- Job: close a recess in a quadcopter's roof, flush with it, and carry a turning sensor head of about 10 g.
- Datum: x from the centreline, y rearward, z up from the ground. The head's axis is at (0, -40).
- Recess: 28.6 mm wide from y -64.5 to -21, tapering to 19 at y -10.5; floor at z 61.7. Thread-forming screws, 1.7 x 5 mm with their heads seated at z 60.5, come up through it at (±9, -57) and (0, -17), inside collars of 3.7 mm bore.
- Head: a 7 mm spindle that thickens with its draft to 7.1 mm at z 70.7, and a 9.4 mm collar that rests at z 70.7. Its floor is at z 71, with a groove 0.3 deep from the collar out to 15.5 mm diameter. It turns at 180°/s.
- Under the hatch, a gear on the spindle has its top face at z 65.1 and pegs reaching z 66.4, no nearer than 4.9 mm to the axis.
- A pinion at (7.1, -32.9), top at z 66.4, must not climb off its shaft.
- A magnetic switch, 1.5 mm thick, must sit close under the head, 6.8 mm behind the axis.
- 50,000 a year; dry weather.

One ABS moulding can be the lid, the bearing and the gear cover, which keeps the axis and the gears in line. Its 1.2 mm skin follows the roof.

A neck 21 mm across rises to z 70.7, where the head's collar rides. The load is about 0.1 N, so a plain bore is enough. It runs from z 65.3 to the neck's top and opens from 7.2 to 7.3 mm with its draft. The bush round it is 9.2 mm across at its foot, so the gear's pegs pass 0.3 mm clear.

The neck's top is 1.2 mm thick, and the magnetic switch is bonded beneath it. Three 3.6 mm posts enter the collars with 0.1 mm of play, which places the hatch, and take the screws. A short pin ends 0.3 mm above the pinion and keeps it on.

The mould is gated on top of the neck, where the groove in the head passes over the scar.

The model, in CadQuery:

```python
"""Hatch."""

import math
import cadquery as cq

DRAFT = 1
RIB_DRAFT = 0.7
LEAST_DRAFT = 0.55
SKIN = 1.2
PLAY = 0.1
LEAD_IN = 0.3
PILOT = 1.35
BOSS_D = 3.6
FACET_SLOPE = 1.5
ROOF = [(-90, 13.6, 60, 0.7), (-76, 16.2, 64.6, 0.9), (-60, 17, 66.8, 1.1), (-40, 17.2, 67.4, 1.2), (-18, 17.2, 67.1, 1.2),
        (4, 17.3, 66.2, 1.2), (26, 17.5, 64.8, 1.2), (46, 17.5, 63.1, 1.3), (66, 16.6, 60, 1.5)]  # y, crease x, crease z, crown
HATCH_PLAN, HATCH_FLOOR, HATCH_GAP = [(14.3, -64.5, 7), (14.3, -21, 14), (9.5, -10.5, 6)], 61.7, 0.2
HATCH_SCREWS = [(9, -57), (-9, -57), (0, -17)]
TURRET_Y = -40
TURRET_Z = 71
NECK_D = 21
NECK_GAP = 0.3
SPINDLE_D = 7
BUSH_Z = 65.3
MODULE = 0.5
WHEEL_TEETH = 28
PINION_TEETH = 12
GEAR_Z = 62.2
GEAR_W = 2.9
STOP_H = 1.3
STEPPER_ANGLE = 45


def tan(degrees):
    return math.tan(math.radians(degrees))


def post(x, y, d, z0, z1, draft):
    """A round pin of diameter d at z0, narrowing toward z1."""
    height = z1 - z0
    return cq.Workplane(obj=cq.Solid.makeCone(d / 2, d / 2 - height * tan(draft), height, cq.Vector(x, y, z0)))


def turned(profile):
    """The outline (radius, z) revolved about the turret's upright."""
    return cq.Workplane("XZ", origin=(0, TURRET_Y, 0)).polyline(profile).close().revolve(360, (0, 0), (0, 1))


def roof(inset=0.0):
    """The crowned back and the two long facets."""
    sections = []
    for y, x, z, crown in ROOF:
        x, z = x - inset * 0.55, z - inset * 1.02
        foot = x + (z - 40) / FACET_SLOPE
        sections.append(
            cq.Workplane("XZ", origin=(0, y, 0))
            .moveTo(x, z)
            .threePointArc((0, z + crown), (-x, z))
            .lineTo(-foot, 40)
            .lineTo(-foot, 0)
            .lineTo(foot, 0)
            .lineTo(foot, 40)
            .close()
            .val()
        )
    return cq.Workplane(obj=cq.Solid.makeLoft(sections))


stepper_r = MODULE * (WHEEL_TEETH + PINION_TEETH) / 2
stepper_x = stepper_r * math.cos(math.radians(STEPPER_ANGLE))
stepper_y = TURRET_Y + stepper_r * math.sin(math.radians(STEPPER_ANGLE))

top = TURRET_Z - NECK_GAP
room = (
    roof(SKIN)
    .union(post(0, TURRET_Y, NECK_D - 2 * SKIN, 60, top - SKIN, DRAFT))
    .cut(post(0, TURRET_Y, SPINDLE_D + 2.2, BUSH_Z, 72, -DRAFT))
)

corners = [(x, y) for x, y, _ in HATCH_PLAN] + [(-x, y) for x, y, _ in reversed(HATCH_PLAN)]
rear_r, side_r, front_r = [radius for _, _, radius in HATCH_PLAN]
plan = (
    cq.Sketch()
    .polygon(corners + corners[:1])
    .vertices(">>Y[1]").fillet(side_r).reset()
    .vertices("<Y").fillet(rear_r).reset()
    .vertices(">Y").fillet(front_r).reset()
    .wires().offset(-HATCH_GAP, mode="i").reset()
)

neck = turned([(0, 67.6), (NECK_D / 2, 67.6), (NECK_D / 2 - 0.1, top), (0, top)]).edges(">Z").fillet(0.6)
bush = cq.Workplane("XY", origin=(0, TURRET_Y, BUSH_Z)).circle((SPINDLE_D + 3.4) / 2).extrude(68 - BUSH_Z)

hatch = (
    cq.Workplane("XY", origin=(0, 0, 64))
    .placeSketch(plan)
    .extrude(7, taper=DRAFT)
    .intersect(roof())
    .union(neck)
    .union(bush)
    .cut(room)
)

ceiling = roof(SKIN / 2)
for x, y in HATCH_SCREWS:
    hatch = hatch.union(post(x, y, BOSS_D, HATCH_FLOOR, 70, -RIB_DRAFT).intersect(ceiling))
hatch = hatch.union(
    post(stepper_x + 0.2, stepper_y + 0.2, 2, GEAR_Z + GEAR_W + STOP_H + 0.3, 70, -DRAFT).intersect(ceiling)
)  # keeps the pinion on
for x, y in HATCH_SCREWS:
    hatch = hatch.cut(post(x, y, PILOT + 0.06, HATCH_FLOOR - 1, HATCH_FLOOR + 4.6, LEAST_DRAFT))
hatch = hatch.cut(
    turned([
        (0, 60),
        (SPINDLE_D / 2 + PLAY / 2, 60),
        (SPINDLE_D / 2 + 0.16, top - LEAD_IN),
        (SPINDLE_D / 2 + 1.1, top + 0.7),
        (0, top + 0.7),
    ])
)

result = hatch
```
